A plastic rail that keeps wafers in a spinning cassette is shrunk on a 9.525 mm steel core, and this bracket ties the core's free end to the cage's front ring. Taking the core's axis and the ring's inner face as datums, the core ends 9.5 mm above the ring with an M4 thread, and the ring's metal begins 23.5 mm outward and runs to 58 mm. The rail, 25.4 mm wide with flanks at 30°, ends 6 mm above the ring; its end may be pocketed up to 4 mm deep, but no nearer the wafers than 5.5 mm from the axis. At 1,800 rpm the joint takes about 180 N outward and an estimated 2.7 N m, in water that must drain. The rail is already in place when this part is fixed, so heat must stay clear of it; the yearly need is 300.

The core ends over the ring's opening, so the part is a short arm: a tongue under the core and a foot on the ring. I mill it from 316L, which can be welded to the ring.

The tongue is 3.5 mm thick, filling the height between the rail's end and the core's. Its nose has a 5 mm radius, just larger than the core, and its sides widen at 30°, parallel to the rail's flanks, so the pocket leaves a wall along each flank and opens outward to drain.

A countersunk hole lets an M4 screw clamp the tongue to the core with its head flush. From there the underside ramps down to a flat foot that ends 38 mm out and overlaps the ring by 14 mm. The weld is thus about 16 mm from the plastic. The top slopes to 4.8 mm at the outer end.

The model, in CadQuery:

```python
"""Rail tab."""

from math import cos, radians, sin, tan
import cadquery as cq

RAIL_W = 25.4
FLANK_ANGLE = 30
TONGUE_R = 5
TONGUE_T = 3.5
TONGUE_Z = 6  # above the ring
TAB_H = TONGUE_Z + TONGUE_T
TAB_RAMP_X, TAB_RAMP_R, TAB_HEEL_X = 11, 7, 22  # the underside ramps down to the ring
TAB_RIDGE_X, TAB_END_X, TAB_END_H = 25, 38, 4.8
SCREW_HEAD_D = 8.96
SCREW_HOLE_D = 4.5


def tab_plan(play=0.0):
    """The tab seen along the core: its round-nosed tongue widens parallel to the rail's flanks."""
    radius, flank = TONGUE_R + play, radians(FLANK_ANGLE)
    apex = -radius / sin(flank)
    shoulder = apex + RAIL_W / 2 / tan(flank)
    nose_x, nose_y = -radius * sin(flank), radius * cos(flank)
    return (
        cq.Workplane("XY")
        .moveTo(nose_x, -nose_y)
        .lineTo(shoulder, -RAIL_W / 2)
        .lineTo(TAB_END_X, -RAIL_W / 2)
        .lineTo(TAB_END_X, RAIL_W / 2)
        .lineTo(shoulder, RAIL_W / 2)
        .lineTo(nose_x, nose_y)
        .threePointArc((-radius, 0), (nose_x, -nose_y))
        .close()
    )


def tab_side():
    return (
        cq.Workplane("XZ")
        .polyline([
            (-TONGUE_R, TONGUE_Z), (TAB_RAMP_X, TONGUE_Z), (TAB_HEEL_X, 0), (TAB_END_X, 0), (TAB_END_X, TAB_END_H),
            (TAB_RIDGE_X, TAB_H), (-TONGUE_R, TAB_H),
        ])
        .close()
        .extrude(RAIL_W, both=True)
        .edges("|Y")
        .edges(cq.selectors.NearestToPointSelector((TAB_RAMP_X, 0, TONGUE_Z)))
        .fillet(TAB_RAMP_R)
    )


tab = (
    tab_plan()
    .extrude(TAB_H)
    .intersect(tab_side())
    .copyWorkplane(cq.Workplane("YX", origin=(0, 0, TONGUE_Z)))
    .cskHole(SCREW_HOLE_D, SCREW_HEAD_D, 90, depth=TONGUE_T)
)

result = tab
```
